This rod joins a crank at a robot's shoulder to the tail of its elbow, so that the crank tilts the forearm. Both ends turn with 60 mm pins, 1170 mm apart and parallel, each in a fork with 84 mm between its faces. As the arm folds, the crank's fork covers the rod's sides up to 92 mm from the pin, and the elbow's up to 154 mm, measured along the middle of the sides. From 138 to 370 mm from the crank's pin the counterweight's horns pass both sides, as near as 8 mm, and from 370 to 502 mm a lug on the lower arm passes the -y side at 12 mm. Spacers 70 mm across clamp the rod's ends from both sides over a width of 76 mm. An emergency stop pulls or pushes it with 94 kN. Users want M8 threads along it for their hoses. The hall is dusty and wet with coolant, and 60 rods are made a year.

94 kN over 1170 mm raises two questions, stress and buckling. A channel section answers both and stays open for the sand: 90 × 72 mm at mid-length, with a 16 mm web and 14 mm flanges. Less the hose holes it has about 2840 mm², so the pull gives 33 MPa. The section's centre lies 9 mm off the pins' line, which adds 20 at the open edge. Ductile iron yields at over six times that sum. The rod would buckle only at over 2 MN.

The piece parts along its middle, so a split pattern and three cores make it: one for the channel and one for each eye. The eyes are about 128 mm across. Their faces are milled to the 76 mm width and their bores to a sliding fit on the pins. Five places along the rod have M8 threads, near the section's neutral line. Those 630, 770 and 985 mm from the crank's pin run right across the rod. The two at 400 and 465 mm are tapped in the +y flange only, as the lower arm's lug would crush a hose on the other. There are none 90 mm from the pins: the forks pass there with only 6 mm beside the rod, and would strike a hose clamp or a screw's 8 mm head. Nor is there one 185 mm from the crank's pin: the counterweight's horns pass there at 8 mm, which leaves that head no room and would strike a clamp. At 985 mm the elbow's fork comes within 18 mm of the thread's centre, so a clamp there must lie toward the channel's open side. Hoses may lie on the rod's +y side only between 400 and 985 mm from the crank's pin, and on its -y side only between 630 and 985 mm. Paint keeps off the coolant.

The part in FreeCAD (millimetres):

```python
"""Rear link."""

import math
import FreeCAD as App
import Part
from FreeCAD import Vector

ARM = 1170  # between the pins' axes
STOCK = 3  # on machined faces of castings
LEAD = 1  # lead-in of seats and spigots
CAST_BREAK = 1
BREAK_RUN = 0.5
SLIP = 0.04
PIN, HUB = 60, 38
LINK_ROWS = [(0, 58), (200, 50), (420, 45), (750, 45), (970, 50), (ARM, 58)]  # along, half depth
LINK_HALF, LINK_EYE = 36, 64
LINK_HOLES, LINK_FAR_HOLES = [630, 770, 985], [400, 465]  # right across; in the +y flange only, as the lower arm's lug passes the other


def turned(profile, z):
    """A profile of (radius, y), revolved about the pin's axis at height z."""
    points = [Vector(r, y, 0) for r, y in profile]
    face = Part.Face(Part.makePolygon(points + points[:1]))
    return face.revolve(Vector(0, 0, 0), Vector(0, 1, 0), 360).translated(Vector(0, 0, z))


def flank(depth, z, radius=8):
    """Points along the +x side of a section, from the +y flat to the -y flat: arc, ridge, arc."""
    lean = math.atan2(2, LINK_HALF)
    y = LINK_HALF - radius
    x = depth - 2 * y / LINK_HALF - radius / math.cos(lean)
    upper = [Vector(x + radius * math.cos(t), y + radius * math.sin(t), z)
             for t in (math.pi / 2, (math.pi / 2 + lean) / 2, lean)]
    lower = [Vector(p.x, -p.y, z) for p in reversed(upper)]
    return upper + [Vector(depth, 0, z)] + lower


def link_section(depth, z):
    """Across the link: front and back lean in from the parting."""
    front = flank(depth, z)
    back = [Vector(-p.x, -p.y, z) for p in front]
    edges = []
    for side, other in ((front, back), (back, front)):
        edges += [Part.Arc(side[0], side[1], side[2]).toShape(),
                  Part.makeLine(side[2], side[3]),
                  Part.makeLine(side[3], side[4]),
                  Part.Arc(side[4], side[5], side[6]).toShape(),
                  Part.makeLine(side[6], other[0])]
    return Part.Wire(edges)


def link_flat(y):
    """The outer face of a flange, in one piece from end to end."""
    rows = [(flank(depth, z)[0].x, z) for z, depth in LINK_ROWS]
    points = [Vector(x, y, z) for x, z in rows] + [Vector(-x, y, z) for x, z in reversed(rows)]
    return Part.Face(Part.makePolygon(points + points[:1]))


def link_form():
    loft = Part.makeLoft([link_section(depth, z) for z, depth in LINK_ROWS], True, True)
    faces = [f for f in loft.Faces if f.BoundBox.YLength > 1]
    beam = Part.makeSolid(Part.makeShell(faces + [link_flat(-LINK_HALF), link_flat(LINK_HALF)]))
    # the eyes' draft runs over the cast width, their faces are machined down to the hub's
    rim = LINK_EYE - 2 * HUB / (HUB + STOCK)
    eyes = [turned([(0, -HUB), (rim, -HUB), (LINK_EYE, 0), (rim, HUB), (0, HUB)], z) for z in (0, ARM)]
    return beam.fuse(eyes)


def link_channel():
    """A channel open to the rear."""
    core = Part.makeBox(159, 44, ARM - 240, Vector(-29, -22, 120))
    core = core.makeFillet(30, [e for e in core.Edges if abs(e.CenterOfMass.y) < 1e-3])
    return core.makeFillet(6, [e for e in core.Edges if abs(abs(e.CenterOfMass.y) - 22) < 1e-3])


cuts = [link_channel()]

# harness holes
for z in LINK_HOLES:
    cuts.append(Part.makeCylinder(4, 2 * LINK_HALF + 1, Vector(0, -LINK_HALF, z), Vector(0, 1, 0)))
for z in LINK_FAR_HOLES:
    cuts.append(Part.makeCylinder(4, 15, Vector(0, LINK_HALF, z), Vector(0, -1, 0)))  # through the 14 mm flange into the channel

# eye bores, and the chamfers round the eyes' faces
for z in (0, ARM):
    r = (PIN + SLIP) / 2
    cuts.append(turned([(0, -HUB), (r + LEAD, -HUB), (r, LEAD - HUB), (r, HUB + 1), (0, HUB + 1)], z))
    r = LINK_EYE - 2
    for side in (-1, 1):
        cuts.append(turned([(r - CAST_BREAK, side * HUB),
                            (r + BREAK_RUN, side * (HUB - CAST_BREAK - BREAK_RUN)),
                            (r + BREAK_RUN, side * HUB)], z))

link = link_form()
for cut in cuts:
    link = link.cut(cut)

result = link
Part.show(result)
```
